Two spray nozzles hang from one vertical stem under a drone's arm. This part spreads from the stem to both. Datum: the stem's axis at its lower end; x outward along the arm, z up, mm.
- The stem is a rectangular tube, 22 x 16 outside and 19 x 13 inside, the long side along x. The part is bonded in, and an M3 bolt crosses along y at z 9.
- The nozzles' axes are at x −190 and 90. Each has a 12.9 mm round stem, 20 long, that enters from below up to a shoulder at z −52.
- A 3 mm spring pin along y, at z −48, keys each nozzle stem on the side toward the boom's stem.
- A nozzle with its liquid weighs under 0.1 kg, so a hard landing adds about 2 N at each end.
- Pesticide drips on it all day.
- 4,000 a year.

The loads are a few newtons, so stiffness, low mass and a clean moulding decide. Glass-filled nylon stands the drips.

Each arm is a channel, 18 mm wide, open underneath, with 2.5 mm walls. That is much lighter than a solid bar and cools evenly. The arms slope down from the stem to the nozzles, and the underside rises to z −26 in the middle. The mould's parting follows that underside, so the channel needs no slides.

A hollow spigot, 24 mm long and 18.9 x 12.9 mm at its root, goes up inside the stem. Glue fills the small gap and the bolt secures it.

The ends are 20 mm high, as long as the nozzles' stems. Their holes are moulded undersize and drilled to 13.0 mm, because draft would let the nozzles wobble. The pin and bolt holes are drilled in the same jig. A small stepped peg stands on top beside each nozzle.

The part in build123d (millimetres):

```python
"""Boom fork. The brief's datum, the stem's lower end, lies at z -212 here."""

from build123d import *

ADD = Mode.ADD
CUT = Mode.SUBTRACT
DRAFT, BORE_DRAFT = 1, 0.6
M3_FREE = 3.4
PITCH, RUN_OUT = {2.5: 0.45, 3: 0.5, 4: 0.7, 6: 1, 20: 1}, 3  # ISO threads, M20 fine; pitches drilled past a thread
PLAIN, BLIND, THROUGH = range(3)  # a hole without a thread, tapped blind, or tapped through
SLIP = 0.2  # half of it is the spigot's play in the stem, at its root
STEM_L, STEM_W, STEM_WALL, STEM_R, STEM_LOW, STEM_BOLTS = 22, 16, 1.5, 4, -212, (-66, -203)
NOZZLE_XS, NOZZLE_Z, FORK_END_H, FORK_CROTCH, FORK_W, FORK_WALL = (-190, 90), -264, 20, -238, 18, 2.5
NOZZLE_STEM = 12.9
NOZZLE_PIN_Z = 4
SPRING_PIN_D = 3


def outline(points, plane=Plane.XY, r=0, inset=0):
    with BuildSketch(plane) as sketch:
        turn = sum(a[0] * b[1] - a[1] * b[0] for a, b in zip(points, [*points[1:], points[0]]))
        Polygon(*(points if turn > 0 else points[::-1]), align=None)
        if r:
            fillet(sketch.vertices(), r)
        if inset:
            offset(amount=-inset, kind=Kind.INTERSECTION)
    return sketch.sketch


def oblong(w, h, r=0, at=(0, 0), plane=Plane.XY):
    with BuildSketch(plane) as sketch:
        with Locations(at):
            if 2 * r >= min(w, h):
                SlotOverall(max(w, h), min(w, h), rotation=90 * (h > w))
            elif r:
                RectangleRounded(w, h, r)
            else:
                Rectangle(w, h)
    return sketch.sketch


def level(z):
    return Plane.XY.offset(z)


def rod(d, start, end, mode=ADD, end_d=None):
    """A round boss or hole between two points; with end_d, a cone."""
    way = Vector(end) - Vector(start)
    plane = Plane(start, z_dir=way)
    add(Solid.make_cone(d / 2, end_d / 2, way.length, plane) if end_d else Solid.make_cylinder(d / 2, way.length, plane), mode=mode)


def turned(profile, plane=Plane.XY, mode=ADD):
    """Revolves (radius, height) points about the plane's normal."""
    revolve(outline(profile, Plane(plane.origin, x_dir=plane.x_dir, z_dir=-plane.y_dir)), Axis(plane.origin, plane.z_dir), mode=mode)


def drilled(holes):
    """Holes as (mouth, direction, diameter, depth, tapped)."""
    drills = [Solid.make_cylinder(d / 2, depth, Plane(at, z_dir=way)) for at, way, d, depth, _ in holes]
    drills += [Solid.make_cylinder((d - PITCH[d]) / 2, depth + RUN_OUT * PITCH[d], Plane(at, z_dir=way)) for at, way, d, depth, tapped in holes if tapped]
    if drills:
        add(drills, mode=CUT)


FORK_HOLES = [((0, STEM_W / 2, STEM_BOLTS[1]), (0, -1, 0), M3_FREE, STEM_W, PLAIN), *(((x, 0, NOZZLE_Z), (0, 0, 1), NOZZLE_STEM + 0.1, FORK_END_H, PLAIN) for x in NOZZLE_XS),
              *(((x + s * NOZZLE_STEM / 2, FORK_W / 2, NOZZLE_Z + NOZZLE_PIN_Z), (0, -1, 0), SPRING_PIN_D, FORK_W, PLAIN) for x, s in zip(NOZZLE_XS, (1, -1)))]
FORK_SPIGOT, FORK_PEG = 24, 13
FORK_UNDERSIDE = [(NOZZLE_XS[0] - 60, NOZZLE_Z), (NOZZLE_XS[0] + FORK_W / 2, NOZZLE_Z), (0, FORK_CROTCH), (NOZZLE_XS[1] - FORK_W / 2, NOZZLE_Z), (NOZZLE_XS[1] + 60, NOZZLE_Z)]


def fork_body(inset):
    """The two arms of the boom, reaching down to the nozzles' level; with an inset, the channel inside them."""
    (a, b), top = NOZZLE_XS, NOZZLE_Z + FORK_END_H
    length = b - a + (-NOZZLE_STEM - 4.6 if inset else FORK_W)
    with BuildPart() as body:
        extrude(oblong(length, FORK_W - 2 * inset, 2 if inset else FORK_W / 2, ((a + b) / 2, 0), level(NOZZLE_Z)), STEM_LOW - NOZZLE_Z, taper=DRAFT)
        back = [(a - FORK_W, top), (a + FORK_W / 2, top), (-STEM_L / 2 - 1, STEM_LOW), (STEM_L / 2 + 1, STEM_LOW), (b - FORK_W / 2, top), (b + FORK_W, top), (b + FORK_W, 0), (a - FORK_W, 0)]
        extrude(outline([(x, z - inset) for x, z in back], Plane.XZ), FORK_W, both=True, mode=CUT)
        less = 2 * (STEM_WALL + inset) + SLIP / 2
        extrude(oblong(STEM_L - less, STEM_W - less, max(STEM_R - less / 2, 1), plane=level(STEM_LOW - 2 * inset)), FORK_SPIGOT + inset, taper=BORE_DRAFT)
    return body.part


holes = FORK_HOLES

outer, channel = fork_body(0), fork_body(FORK_WALL)
with BuildPart() as fork:
    add(outer)
    add(channel, mode=CUT)
    extrude(outline(FORK_UNDERSIDE[1:4], Plane.XZ), FORK_W, both=True, mode=CUT)
    for x, inward in zip(NOZZLE_XS, (1, -1)):
        turned([(0, 0), (2.8, 0), (2.6, 5), (1.6, 5.5), (1.4, 8), (0, 8)], Plane((x + inward * FORK_PEG, 0, NOZZLE_Z + FORK_END_H)))
        rod(NOZZLE_STEM - 0.5, (x, 0, NOZZLE_Z), (x, 0, NOZZLE_Z + FORK_END_H), CUT, NOZZLE_STEM - 1)
    drilled(holes)

result = fork.part
```
